Datum: middle of the cooking plate's rear edge, at its underside; y rearward, z up.

- Job: stops spatter at the back of a gas griddle and closes the front of the flue behind it.
- Plate: steel, 606 mm wide, 19 mm thick, up to 232 °C. The joint must be grease-tight.
- Side guards: 2 mm stainless, outer faces at x = ±305, ending at y = 0, from z = -20 to 102.
- Flue: open toward the plate, walls from y = 3.5, x = ±260, top at z = 102. Its mouth must stay open.
- Flue flanges: on the body's back at y = 0, out to x = ±278, up to z = -3.
- Body: has a flange just inside its back sheet at x = 285 to 301.5 on each side. This part places the loose top there.
- The top may sit up to 1.5 mm to either side, and grows with heat.
- 2,000 a year.

The part has to be a guard, a flue wall and a locating piece at once, so I make it from one folded sheet. It is 2 mm stainless 304, laser cut, which welds to the plate and to side guards of the same thickness.

It is 610 mm wide, so it covers the ends of both side guards. The wall rises to z = 103. There an 11 mm lip leans 20° forward: it stiffens the free edge, turns spatter back and keeps clear of the flue's mouth.

Below the plate I cut away the middle 562 mm, which clears the flue's flanges by 3 mm at each end. Two lugs remain, 24 mm wide and 20 mm deep. Each has a slot 5.5 mm high and 8.5 mm long, centred at x = ±292.5 over the body's flange. The slots let a 4.8 mm tapping screw sit up to 1.5 mm off centre, which covers the top's side play.

CAD program (OpenSCAD, mm):

```openscad
// Rear splash. The axes run as in the brief, but its datum lies here at y = BACK (672), z = BODY_TOP (278).

$fn = 96;
eps = 0.01;

HEAVY = 2;
RELIEF = 3; // the lugs end this far short of the flue's flanges
CLEAR = 5.5;
WIDTH = 610;
TOP_HALF = WIDTH / 2 - HEAVY; // half the width of the plate
TOP_PLAY = 1.5; // the welded top drops over the body with this much room
HALF = TOP_HALF - TOP_PLAY;
BODY_TOP = 278;
TROUGH_Y = 55;
PLATE_D = 533;
TROUGH_W = 84;
PLATE_Y = TROUGH_Y + TROUGH_W;
BACK = PLATE_Y + PLATE_D;
SPLASH_TOP = BODY_TOP + 102;
SKIRT_Z = 258;
LIP = 11;
LIP_ANGLE = 20;
FLANGE = 18;
FIRE_X = 260;
EDGE = 9;

y = BACK + HEAVY;
knee = SPLASH_TOP + 1;
c = cos(LIP_ANGLE);
s = sin(LIP_ANGLE);
tip = [y - LIP * s, knee + LIP * c];

// the bend: inner radius HEAVY, outer radius twice that
outer = 2 * HEAVY;
bend_y = y - outer;
bend_z = knee - outer * tan(LIP_ANGLE / 2);
bend_step = LIP_ANGLE / 10;

function bend_point(r, a) = [bend_y + r * cos(a), bend_z + r * sin(a)];

// extrudes an XZ outline through the sheet, whose outer face is at y = 0
module through_sheet() {
    translate([0, eps, 0])
        rotate([90, 0, 0])
            linear_extrude(HEAVY + 2 * eps)
                children();
}

module lip_corner() {
    translate([WIDTH / 2 - HEAVY, -HEAVY])
        difference() {
            square(HEAVY + eps);
            circle(r = HEAVY);
        }
}

module splash() {
    difference() {
        rotate([90, 0, 90])
            linear_extrude(WIDTH, center = true)
                polygon(concat(
                    [[y, SKIRT_Z]],
                    [for (i = [0:10]) bend_point(outer, i * bend_step)],
                    [tip, tip - HEAVY * [c, s]],
                    [for (i = [10:-1:0]) bend_point(HEAVY, i * bend_step)],
                    [[y - HEAVY, SKIRT_Z]]
                ));

        // the lip's corners
        translate([0, tip[0], tip[1]])
            rotate([LIP_ANGLE, 0, 0])
                through_sheet() {
                    lip_corner();
                    mirror([1, 0]) lip_corner();
                }
    }
}

// leaves a slotted lug at each side of the flue
module opening() {
    offset(r = HEAVY)
        offset(delta = -HEAVY)
            square([2 * (FIRE_X + FLANGE + RELIEF), 2 * (BODY_TOP - SKIRT_Z)], center = true);
}

module slots() {
    for (x = [-(HALF - EDGE), HALF - EDGE])
        translate([x, EDGE])
            hull()
                for (dx = [-TOP_PLAY, TOP_PLAY])
                    translate([dx, 0])
                        circle(d = CLEAR);
}

difference() {
    splash();
    translate([0, y, SKIRT_Z])
        through_sheet() {
            opening();
            slots();
        }
}
```
